The wearer of an exoskeleton stands on this piece in ordinary shoes. The machine's ankle is fixed to it beside the shoe.

Datum: the foot's long middle line, level with the ankle; x outward, y back.

- Ankle block on top: x 63 to 93, y ±53, held from below by four M5 screws at x 68.5 and 87.5, y ±47. A cable bush of 10.4 mm passes at (78, 0).
- Shoe binding: six M3 screws from above at x −20, 0, 20, y −57 and −33. Heel holder: two M3 at x ±22, y 42.
- A rubber mat covers the top from y = −84 to −212; a cushioned sole is glued underneath.
- Load: 1,000 N, at worst all at y = −190 as the wearer rolls over the toes.
- It should bend little, weigh little and fit either foot.
- 140 a year.

Rolling over the toes is the hard case, because the plate is then a springboard from the ankle block. Just ahead of the block's ear it is about 108 mm wide. 1,000 N × 105 mm over that width at 6.35 mm thickness gives 145 MPa, and the block's place to one side twists the ear's root by some 105 MPa, both easy for 7075-T6.

Stiffness decides the thickness: 4.76 mm plate would bend 2.4 times as far. The extra metal also gives the M3 screws threads two diameters long.

The plate is 300 mm long and about 118 mm across the ball of the foot, with an ear reaching out to x = 98 under the ankle block. Four slots 12 mm wide save weight beneath the toe mat, where the bending has already dropped.

Every hole goes straight through without a countersink, so turning the plate over makes it the other foot's. It is laser-cut, with the threads tapped in a jig.

The part in CadQuery (millimetres):

```python
"""Footplate."""

import cadquery as cq

SIDES = {1: "left", -1: "right"}
BUSH_HOLE = 10.5
SOLE_T = 6.35
FOOT_X = -78
SOLE = [(-46, 85, 44), (-50, -40, 200), (-60, -140, 150), (-48, -215, 46), (48, -215, 46), (60, -140, 100), (54, -82, 12), (98, -57, 10), (98, 57, 10), (52, 58, 10), (36, 85, 24)]
ANKLE_SCREWS = [(x, y) for x in (-9.5, 9.5) for y in (-47, 47)]
BINDING_Y = -45
HEEL_Y = 50
BINDING_SCREWS = [(x, y) for x in (-20, 0, 20) for y in (-12, 12)]
HEEL_SCREWS = [(-22, -8), (22, -8)]
TOE_SLOTS, TOE_SLOT_W = [(36, -184, -114), (12, -204, -172)], 12  # to save weight under the mat
SOLE_PORT_Y = 0
CLEAR = {3: 3.4, 4: 4.5, 5: 5.5, 6: 6.6, 8: 9}


def outline(corners):
    """A sketch through corners (x, y, radius)."""
    points = [(x, y) for x, y, _ in corners]
    sketch = cq.Sketch().polygon(points + points[:1])
    for x, y, radius in corners:
        sketch = sketch.reset().vertices(cq.selectors.NearestToPointSelector((x, y, 0))).fillet(radius)
    return sketch.reset()


SOLE_BOLTS = [(x - FOOT_X, y) for x, y in ANKLE_SCREWS]
SOLE_TAPS = [(x, BINDING_Y + y) for x, y in BINDING_SCREWS] + [(x, HEEL_Y + y) for x, y in HEEL_SCREWS]

part = cq.Workplane("XY").placeSketch(outline(SOLE)).extrude(SOLE_T)
for x, y0, y1 in TOE_SLOTS:
    part = (
        part.pushPoints([(side * x, (y0 + y1) / 2) for side in SIDES])
        .slot2D(y1 - y0, TOE_SLOT_W, 90)
        .cutBlind(SOLE_T)
    )
part = (
    part.pushPoints(SOLE_BOLTS).circle(CLEAR[5] / 2).cutBlind(SOLE_T)
    .pushPoints([(-FOOT_X, SOLE_PORT_Y)]).circle((BUSH_HOLE + 0.4) / 2).cutBlind(SOLE_T)
    .pushPoints(SOLE_TAPS).circle(3 / 2).cutBlind(SOLE_T)
)

result = part
```
